Power transistors on a battery's circuit board give off an estimated 20 W, which must pass from the board's live copper, at up to 58.4 V, into an earthed aluminium block without any electrical contact. The block's face is 140 × 50 mm and lies 1 mm from the board; three M3 screws pass through board and block on the long centre line, at the middle and 48 mm to each side, and a fuse holder stands 9.5 mm beyond one end of the block. One such layer is needed in each of 3,000 boxes a year.

The layer between board and block must conduct heat, insulate, and give way to the unevenness of a soldered board. A ceramic-filled silicone sheet on glass cloth does all three. The grade is 3 W/mK and 4 kV, far above the 58.4 V across it.

It is 1 mm thick, which fills the gap. If the heat spreads over the block's whole face, the drop across the pad is 20 W × 0.001 m / (3 W/mK × 0.007 m²), or about 1 K, so a thinner or costlier sheet would gain little.

The pad measures 146 × 56 mm and stands out 3 mm all round the block. A path from the block's edge to the board then runs at least 4 mm over the pad's surface, where a flush pad would leave only its 1 mm thickness. At the end it still keeps 6.5 mm from the fuse holder.

Three 3.4 mm holes pass the screws. Here the pad has no overhang, and the screws are earthed like the block, so the pad can't insulate them from the board. The board must be kept free of copper in a circle of 12 mm round each screw, on every layer, which leaves about 3 mm beside a 5.6 mm screw head. Outline and holes are cut together on a steel-rule die.

CAD program (OpenSCAD, mm):

```openscad
// Board pad. Insulates the live copper from the spreader that is screwed against it.

$fn = 96;

sheet_r = 1;
clear_m3 = 3.4;  // clearance hole
bush_long = 14;
spreader = [140, 50, 13];
board_pad = [146, 56, bush_long - spreader[2]];  // block (spreader) and pad are together as high as the 14 mm bushes on which the board stands, so it lies flat
spreader_holes = [for (k = [-1, 0, 1]) [48 * k, 0]];
eps = 0.01;

module slab(width, length, t, r = sheet_r) {
    linear_extrude(t)
        offset(r)
            square([width - 2 * r, length - 2 * r], center = true);
}

difference() {
    slab(board_pad[0], board_pad[1], board_pad[2]);
    for (p = spreader_holes)
        translate([p[0], p[1], -eps])
            cylinder(d = clear_m3, h = board_pad[2] + 2 * eps);
}
```
